Children lay their hands in a recess in a kiosk's torso. This piece is its floor and back. The lining slides out forward for service.

Datum: middle of the torso's front, underside of its floor plate. The plate starts 5 mm back and is 2 mm thick; a bar beneath, to 20 mm back, makes its edge 5 mm thick. The front opening is 230 mm wide, in a panel that is fixed to the lining and comes out with it, through a torso frame that is open 264 mm wide and 232 mm high. The recess is 120 mm deep. Its side walls stand on this floor, 232 mm apart outside. M4 screws come up through the plate at x ±123, 30 and 100 mm back.

Four 8 mm posts on the rear face, at x ±100, heights 18 and 204, carry 1 kg of electronics.

A child leans with 200 N on the front edge, 11 mm back. Wrists must meet no cut edge. 1,000 a year.

The 200 N lands directly over the torso's 5 mm edge, so this piece only has to pass it down. It can be 1 mm DC01 steel, laser-cut, folded, and coated after welding.

The front ends in an open hem, 4 mm in radius outside, with a leg 11 mm long beneath. Wrists meet a round nose, and the cut edge lies underneath, facing the rear. The hem is 6 mm open inside. It slides over the 5 mm edge from the front and hooks round it. It is 229.4 mm wide, to pass the 230 mm opening.

Behind the nose the floor widens to 260 mm. Its two ears hold press-in M4 nuts for the screws from below. The back wall folds up to 212 mm, just above the upper posts, and is 238 mm wide.

The model, in build123d:

```python
"""Liner floor."""

from build123d import *

LIGHT = 1
THICK = 2
CLINCH_HOLE = {3: 4.2, 4: 5.4, 5: 6.4, 6: 8.7}


def grid(xs, ys):
    return [(x, y) for x in xs for y in ys]


def pair(half, middle=0):
    return middle - half, middle + half


RECESS_W = 230
RECESS_D = 120
SILL_R, SILL_LEG = 3, 11  # the recess floor ends in an open hem, which hooks round the torso floor and the sill bar
LINER_W = 260
LINER_BACK_H = 212
LINER_SCREWS = grid(pair(123), (30, 100))


def level(z):
    return Plane.XY.offset(z)


def upright(y):
    return Plane.XZ.offset(-y)


def far_face(line, t):
    """The corners of a sheet's other face, t to the left of line."""
    ways = [(Vector(b) - Vector(a)).normalized() for a, b in zip(line, line[1:])]
    lefts = [Vector(-w.Y, w.X) for w in ways]
    mitres = [(a + b) / (1 + a.dot(b)) for a, b in zip(lefts[:1] + lefts, lefts + lefts[-1:])]
    return [tuple(Vector(p) + m * t)[:2] for p, m in zip(line, mitres)]


def bent(line, t, r=None):
    """Section of bent sheet: one face runs along line, the metal lies to its left, and r is the inner radius."""
    r, other = r or t, far_face(line, t)
    with BuildSketch() as section:
        Polygon(*line, *reversed(other), align=None)
        for a, b, c, d in zip(line, line[1:], line[2:], other[1:]):
            turns_left = (Vector(b) - Vector(a)).cross(Vector(c) - Vector(b)).Z > 0
            for corner, radius in zip((b, d), (r + t, r) if turns_left else (r, r + t)):
                fillet(section.vertices().sort_by_distance((*corner, 0))[0], radius)
    return section.sketch


def rounded(width, height, r, at=(0, 0)):
    with BuildSketch() as outline:
        with Locations(at):
            RectangleRounded(width, height, r)
    return outline.sketch


def holes(plane, d, points, depth=4):
    """Round holes that reach depth to both sides of the plane."""
    with BuildSketch(plane) as circles:
        with Locations(*points):
            Circle(d / 2)
    extrude(circles.sketch, amount=depth, both=True, mode=Mode.SUBTRACT)


back, margin, nose = RECESS_D + LIGHT, 112, SILL_R + LIGHT
with BuildPart() as floor:
    with BuildSketch(Plane.YZ):
        with Locations((nose, THICK - SILL_R)):
            Circle(nose)
            Circle(SILL_R, mode=Mode.SUBTRACT)
            Rectangle(nose, 2 * nose, align=(Align.MIN, Align.CENTER), mode=Mode.SUBTRACT)
        with Locations((nose, THICK - 2 * SILL_R)):
            Rectangle(SILL_LEG, LIGHT, align=(Align.MIN, Align.MAX))
        add(bent([(nose, THICK), (back, THICK), (back, LINER_BACK_H)], LIGHT))
    extrude(amount=RECESS_W / 2 - 0.3, both=True)
    extrude(level(THICK) * rounded(LINER_W, margin - 6, 3, (0, margin / 2 + 3)), amount=LIGHT)
    extrude(upright(back) * rounded(RECESS_W + 8, LINER_BACK_H - 10, 3, (0, LINER_BACK_H / 2 + 5)), amount=LIGHT)
    holes(level(THICK), CLINCH_HOLE[4], LINER_SCREWS)

result = floor.part
```
